Vacuum reaches a robot's suction tool through a soft hose of 26 × 19 mm, and this piece leads it round the tool's body. The body is 76 mm across. Its port, for a 20 mm tube, faces -x, with a stop 22 mm from the body's axis. The hose comes down from a forearm on the +x side: it must be met near x = -34, y = -90 mm, 27 mm above the port's axis, on a line that rises 24 degrees toward +x. The hose sways with every pick and is washed daily. One goes on each robot, 150 a year.

The hose arrives from the side opposite the port, so the pipe has to go out, across the front and back. One length of 20 × 1.5 mm stainless tube does that with two square bends and no joint that could leak or trap dirt. A 17 mm bore stays close to the hose's 19 mm.

Both bends have a 30 mm radius at the tube's middle, one and a half diameters. Between them I leave 30 mm straight for the bender's clamp. The first leg is 42 mm long, of which 16 mm sits in the body. The second bend is turned out of the first one's plane, so the 36 mm tail rises at 24 degrees and the hose leaves it without a kink. The tail has room for 22 mm of hose and its clip. Tumbling removes the burrs.

CAD program (CadQuery, mm):

```python
"""Hose elbow."""

import math

import cadquery as cq

ELBOW_D, ELBOW_WALL, ELBOW_R, ELBOW_FROM, ELBOW_TO, ELBOW_BETWEEN, ELBOW_TAIL, ELBOW_RISE = 20, 1.5, 30, 22, 64, 30, 36, 24  # the straight between its two bends is for the bender's clamp
TAIL_WAY = cq.Vector(math.cos(math.radians(ELBOW_RISE)), 0, math.sin(math.radians(ELBOW_RISE)))
ELBOW_MOUTH = cq.Vector(-ELBOW_TO - ELBOW_R, -2 * ELBOW_R - ELBOW_BETWEEN, 0) + TAIL_WAY * (ELBOW_R + ELBOW_TAIL)

out = cq.Edge.makeLine(cq.Vector(-ELBOW_FROM, 0, 0), cq.Vector(-ELBOW_TO, 0, 0))
first = cq.Edge.makeTangentArc(out.endPoint(), cq.Vector(-1, 0, 0), cq.Vector(-ELBOW_TO - ELBOW_R, -ELBOW_R, 0))
across = cq.Edge.makeLine(first.endPoint(), first.endPoint() + cq.Vector(0, -ELBOW_BETWEEN, 0))
second = cq.Edge.makeTangentArc(across.endPoint(), cq.Vector(0, -1, 0), ELBOW_MOUTH - TAIL_WAY * ELBOW_TAIL)
tail = cq.Edge.makeLine(second.endPoint(), ELBOW_MOUTH)
path = cq.Wire.assembleEdges([out, first, across, second, tail])

elbow = (
    cq.Workplane("YZ", origin=(-ELBOW_FROM, 0, 0))
    .circle(ELBOW_D / 2)
    .circle(ELBOW_D / 2 - ELBOW_WALL)
    .sweep(path)
)

result = elbow
```
